Behind a fan motor, this box carries the gears that swing the head. Datum: motor axis, 28 mm behind the motor's rear face; x right seen from the front, y rearward, z up, in mm.

- Motor: spigot 12 across, 3 long; M4 holes at x/z 0/24 and ±19/−27.5. An 8 mm worm shaft passes the datum.
- Worm wheel: axis x 20.8, 36.4 across, hub underside z −5. Through it slides a 12 mm pin, stopping at z −18.5. Its bore from below tapers from 4.62 at the mouth to 4.25 at z −1.
- Output gear: axis x −6.15, 45.1 across, underside z −15.5, meshing with the pin's foot. Its shaft tapers from 10.6 mm under the gear to 10 mm at z −44, and needs support to there.
- Lid: z 7; 3.5 mm screws at x/y −34.5/7.5, 37/±21.
- Rear cover: 3.5 mm screw on the motor axis, y 37.6.
- Load with the head held at mid-sweep: 78 N sideways on the shaft at z −56.
- Greased, warm; 300,000 yearly.

All gear positions must hold to one another and to the worm, so one nylon moulding carries everything. Nylon stands the grease and the motor's warmth, and serves as the bearing itself.

The tub is a slot shape, 76 × 54 mm with 2.4 mm walls. One round end surrounds the output gear and clears it by about 1.7 mm. A 12.1 mm hole in the flange fits the motor's spigot and centres the box.

A 4 mm axle rises from the floor into the pin. Round it a pedestal bears the wheel's hub, cut open on one side where the gears mesh. The floor of the pedestal's 12.4 mm bore stops the pin at z −18.5.

The 78 N side load acts 12 mm below the output bearing. That bearing is a sleeve 28.5 mm long, which limits the load at its lower edge to 78 × 40.5 / 28.5 = 111 N at mid-sweep; it is higher near the sweep's ends. Slides form the flange with its holes and the rear boss.

CAD program (CadQuery, mm):

```python
"""Gearbox."""

from math import radians, tan
import cadquery as cq

DRAFT = 0.6
WALL = 2.4
PILOT_L = 2.8
MOTOR_REAR = 28
SHAFT_D = 8
REGISTER_D = 12
REAR_SCREWS = [(0, 24), (-19, -27.5), (19, -27.5)]
COVER_WALL = 2.4
REAR_ROWS = ((0, 0), (15, 0.6), (30, 1.6), (45, 3.2), (60, 5.7), (74, 9.8), (87, 17), (96, 29))
REAR_DEEP = REAR_ROWS[-1][0]
MODULE = 0.7
WHEEL_TEETH = 50
PINION_TEETH = 14
GEAR_TEETH = 63
GEARS_Y = 56
WHEEL_X = (SHAFT_D - 2 * MODULE + MODULE * WHEEL_TEETH) / 2
GEAR_X = WHEEL_X - MODULE * (PINION_TEETH + GEAR_TEETH) / 2
BOX_X, BOX_L, BOX_W, BOX_RIM, BOX_FLOOR, BOX_SLEEVE = 5, 76, 54, 7, -20, -44
LID_SCREWS = [(-34.5, 7.5), (37, 21), (37, -21)]
WHEEL_HUB = 10
CLUTCH_D = 12
AXLE_D = 4
PINION_Z = -18.5
GEAR_Z = -15.5
JOURNAL_D = 10
SLOPE = tan(radians(DRAFT))


def turned(*profile):
    """A solid of revolution about Z through (radius, z) corners."""
    return cq.Workplane("XZ").polyline(profile).close().revolve(360, (0, 0, 0), (0, 1, 0))


def boss(d, root, tip):
    """A drafted boss or core pin, d across at its tip."""
    return turned((0, root), (d / 2 + SLOPE * abs(tip - root), root), (d / 2, tip), (0, tip))


def pilot(d, mouth, floor):
    """A cored hole for a thread-forming screw, d across where the screw grips."""
    return boss(d - 2 * SLOPE * (abs(floor - mouth) - 4), mouth, floor)


def box_block(bottom, inset=0):
    """The drafted block from the gearbox's rim down to bottom."""
    return (
        cq.Workplane("XY", origin=(BOX_X, 0, BOX_RIM))
        .slot2D(BOX_L - 2 * inset, BOX_W - 2 * inset)
        .extrude(bottom - BOX_RIM, taper=DRAFT)
    )


def flange_t(z):
    return 2.8 - SLOPE * abs(z - BOX_RIM)


def flange_slab():
    """The drafted plate that the gearbox's flange is cut from."""
    face = MOTOR_REAR - GEARS_Y
    return (
        cq.Workplane("YZ")
        .polyline([(face, 32), (face, -36), *[(face + flange_t(z), z) for z in (-36, BOX_RIM, 32)]])
        .close()
        .extrude(30, both=True)
    )


face, rest = MOTOR_REAR - GEARS_Y, -WHEEL_HUB / 2 - 0.15

# flange to the motor
box = (
    cq.Workplane("XZ", origin=(0, face, 0))
    .polyline([(-25, -33), (25, -33), (25, -20), (17, 0), (5, 29.5), (-5, 29.5), (-17, 0), (-25, -20)])
    .close()
    .pushPoints(REAR_SCREWS)
    .circle(2.25)
    .extrude(-2 * WALL)
    .intersect(flange_slab())
)
box = box.union(box_block(BOX_FLOOR - WALL))

for x, y in LID_SCREWS:
    box = box.union(boss(7.4, BOX_RIM, BOX_RIM - 14).translate((x, y, 0)))
    box = box.cut(pilot(PILOT_L, BOX_RIM, BOX_RIM - 12.5).translate((x, y, 0)))

# for the rear cover's screw
rear_tip = REAR_DEEP - COVER_WALL - GEARS_Y
box = box.union(boss(7.4, BOX_W / 2 - 1, rear_tip).rotate((0, 0, 0), (1, 0, 0), -90))
box = box.cut(pilot(PILOT_L, rear_tip, BOX_W / 2 - 1).rotate((0, 0, 0), (1, 0, 0), -90))

box = box.cut(box_block(BOX_FLOOR, WALL))

# the wheel's pedestal, open toward the output gear
pedestal = (
    boss(CLUTCH_D + 4.6, BOX_FLOOR, rest)
    .cut(boss(CLUTCH_D + 0.4, rest, PINION_Z))
    .translate((WHEEL_X, 0, 0))
    .cut(boss(MODULE * (GEAR_TEETH + 3), rest, BOX_FLOOR).translate((GEAR_X, 0, 0)))
)
axle_seat = (
    cq.Workplane("XY", origin=(WHEEL_X, 0, BOX_FLOOR))
    .circle((AXLE_D + 4) / 2)
    .extrude(PINION_Z - BOX_FLOOR)
)
box = (
    box.union(pedestal)
    .union(axle_seat)
    .union(boss(AXLE_D, BOX_FLOOR, rest + 2).translate((WHEEL_X, 0, 0)))
    .cut(boss(AXLE_D, BOX_FLOOR - WALL, PINION_Z - 2).translate((WHEEL_X, 0, 0)))
)

box = (
    box.union(boss(JOURNAL_D + 5, BOX_FLOOR, GEAR_Z).translate((GEAR_X, 0, 0)))
    .union(boss(JOURNAL_D + 4.4, BOX_FLOOR, BOX_SLEEVE).translate((GEAR_X, 0, 0)))
    .cut(boss(JOURNAL_D + 0.3, GEAR_Z, BOX_SLEEVE).translate((GEAR_X, 0, 0)))
)

register = cq.Workplane("XZ", origin=(0, -10, 0)).circle((REGISTER_D + 0.1) / 2).extrude(-face - 10)
box = box.cut(register)

result = box
```
